A tray of heating cable needs a top that lets warm air out and keeps hands off the cable. Datum: 1.21 outside the tray's far wall, and the tray's middle line and underside, in mm.

- Tray: 360 wide, top edges at height 22.79, floor top at 1.52. The far wall ends at height 21.5; its outer face is at x 1.21, with 11.5 air holes every 20 from y -160 to 160, height 11.4.
- 3 mm rivets: x 435 and 796, y +-172; far wall, y +-172, height 11.4.
- A second cover begins at x 806. The cable crosses there at about y 143, 6 wide.
- Cable top at height 20.5; supports touch the cover along x 210, 344, 458 and 592, and along four 45 degree lines, 160 long, which begin about 50 in from both edges at each corner and end near the middle line, at x 160 and 635.
- Screws with 9.5 heads at x 21 and 781, y +-160 must stay reachable.
- Target load: 200 N by hand on a 50 mm pad, anywhere.
- Salt air, cable up to 125 °C. 600 a year.

I make the cover from 1.9 mm 316L, turret-punched and folded. It is punched from the inside face, so the burrs point away from the cable. That puts them on the outside, where hands press, so this face is deburred before folding.

The air holes are 4 mm on a 7.5 mm triangular pitch, which leaves webs of 3.5 mm. They form twelve fields, with solid bands over the supports. There are about 3600, so a multi-pin tool punches most of them, and the sheet is levelled before folding. Four 11.5 mm holes give a driver access to the corner screws and let their 9.5 mm heads through.

At the far end a 22.2 mm flange laps the wall and repeats its air holes. Its outer face is at x -0.69. The inside bends are 1.21 mm, as a bend of one thickness would touch the wall's top edge. At the seam the sheet folds down 22.7 mm, to 0.5 mm above the floor, which stiffens an edge held only at its sides. The fold's outer face is at x 805.2, 0.8 mm from the second cover. This fold runs from y -165 to 120 and so leaves the cable's path open. The notch for it ends at y 122, so the top covers the cable up to the seam. Rivet holes are 3.8 mm, to take up folding tolerance. The rivets clamp 3.42 mm with the tray's 1.52 mm sheet, so they are 8 mm long.

The load target sets the sheet and the webs. Between the cross supports at x 210 and 344 the sheet spans 134 mm. If it is free to tilt on them, a 50 mm pad bends it by 0.21 N·mm per mm of width for each newton. The end fields bend about as much. With 18 mm holes on a staggered 15 mm grid in 1.21 mm sheet, one 3.2 mm web would carry that for 21.2 mm of sheet. That makes 5.6 MPa a newton, so yield at 220 MPa would begin near 40 N, and supports at half the spacing would bring only 60 N.

In 1.9 mm sheet one 3.5 mm web carries it for 7.5 mm, which makes 0.75 MPa a newton, or 150 MPa at 200 N. At 125 °C 316L yields near 160 MPa, so by this sum the target is met, but with only 6% to spare. A load test should confirm it with the cable at 125 °C. A 6 mm pitch would leave the fields 40% open, but its webs would reach about 210 MPa.

The small holes also keep hands off the cable, which lies only 4.2 mm below the outer face: a fingertip would enter an 18 mm hole, but not a 4 mm one. The price is air: the fields are 26% open, where the 18 mm holes would give 57%. A heat test should show how much warmth still gets out.

CAD program (CadQuery, mm):

```python
"""Cover."""

import cadquery as cq

THICK = 1.9
BEND_R = 1.21  # inside; a wider bend would touch the tray's far wall
RELIEF = 0.8
RELIEF_W = 2
WALL_X, WALL_H = 1.21, 22.79  # the tray's far wall and top edges, where the cover's inside lies
PANEL_L, PANEL_W, PANEL_H = 870, 360, WALL_H + THICK
FAR_X = WALL_X - THICK
FIELD_X, FACE_PITCH, FACE_HOLE = 401, 7.5, 4  # too small for a fingertip
SCREW_HOLE = 11.5  # lets a 9.5 head through
VENT_D, VENT_PITCH, VENT_Z = 11.5, 20, 11.4
END_VENTS = [i * VENT_PITCH for i in range(-8, 9)]
FIX_X, BOSS_Y = (FIELD_X - 380, FIELD_X + 380), 160
BOSSES = [(x, s * BOSS_Y) for x in FIX_X for s in (-1, 1)]
SEAM_X, SEAM_GAP = 806, 0.8
PARTITION_Y, PARTITION_H = (-165, 120), 22.7  # both covers fold down at the seam, beside the cable
NOTCH_Y, NOTCH_DEPTH = (PARTITION_Y[0] - RELIEF_W, PARTITION_Y[1] + RELIEF_W), BEND_R + THICK + RELIEF
FLANGE_H = 22.2
RIVET_Y = 172
SEAM_RIVET = 10
HEAD_HOLE = 3.8  # under a rivet's head, where it takes up the bends' tolerance
COVER_RIVETS = [(x, s * RIVET_Y) for x in (PANEL_L / 2, SEAM_X - SEAM_RIVET) for s in (-1, 1)]


def face_holes():
    """Twelve fields of staggered holes, mirrored about both middle lines."""
    row = FACE_PITCH * 3 ** 0.5 / 2
    grid = [(i * row, (j + i % 2 / 2) * FACE_PITCH) for i in range(61) for j in range(23)]
    # An end field, then the fields between the supports
    quarter = [(x, y) for x, y in grid
               if x - y > 240 or (22 < y < 166 and (x < 52 or 85 < x < 160 or (x > 197 and x - y < 200)))]
    return sorted({(FIELD_X + sx * x, sy * y) for x, y in quarter for sx in (-1, 1) for sy in (-1, 1)})


def folded(x, inward, height, reach, y=0):
    """Section of a sheet bent down at x, its top reaching inward."""
    bottom, bend = PANEL_H - height, BEND_R + THICK
    return (
        cq.Workplane("XZ", origin=(0, y, 0))
        .moveTo(x, bottom)
        .lineTo(x, PANEL_H - bend)
        .tangentArcPoint((x + inward * bend, PANEL_H), relative=False)
        .lineTo(x + inward * reach, PANEL_H)
        .lineTo(x + inward * reach, WALL_H)
        .lineTo(x + inward * bend, WALL_H)
        .tangentArcPoint((x + inward * THICK, PANEL_H - bend), relative=False)
        .lineTo(x + inward * THICK, bottom)
        .close()
    )


def far_end_holes(rivet_hole):
    return (
        cq.Workplane("YZ", origin=(FAR_X, 0, 0))
        .pushPoints([(y, VENT_Z) for y in END_VENTS])
        .circle(VENT_D / 2)
        .pushPoints([(-RIVET_Y, VENT_Z), (RIVET_Y, VENT_Z)])
        .circle(rivet_hole / 2)
    )


def seam_notch(x):
    """The cut-back of a cover's edge along its partition."""
    return cq.Workplane("XY", origin=(x, sum(NOTCH_Y) / 2, 0)).rect(2 * NOTCH_DEPTH, NOTCH_Y[1] - NOTCH_Y[0])


def partition(x, inward):
    """A cover's edge at x, folded down to the tray's floor."""
    section = folded(x, inward, PARTITION_H, NOTCH_DEPTH, y=sum(PARTITION_Y) / 2)
    return section.extrude((PARTITION_Y[1] - PARTITION_Y[0]) / 2, both=True)


end = SEAM_X - SEAM_GAP
top_holes = (
    cq.Workplane("XY", origin=(0, 0, WALL_H))
    .pushPoints(BOSSES)
    .circle(SCREW_HOLE / 2)
    .pushPoints(COVER_RIVETS)
    .circle(HEAD_HOLE / 2)
    .extrude(THICK)
)
air_holes = cq.Compound.makeCompound(
    [cq.Solid.makeCylinder(FACE_HOLE / 2, 3 * THICK, cq.Vector(x, y, WALL_H - THICK)) for x, y in face_holes()]
)

result = (
    folded(FAR_X, 1, FLANGE_H, end - FAR_X)
    .extrude(PANEL_W / 2, both=True)
    .cut(seam_notch(end).extrude(PANEL_H))
    .union(partition(end, -1))
    .cut(top_holes)
    .cut(far_end_holes(HEAD_HOLE).extrude(THICK))
    .cut(air_holes, clean=False)
)
```
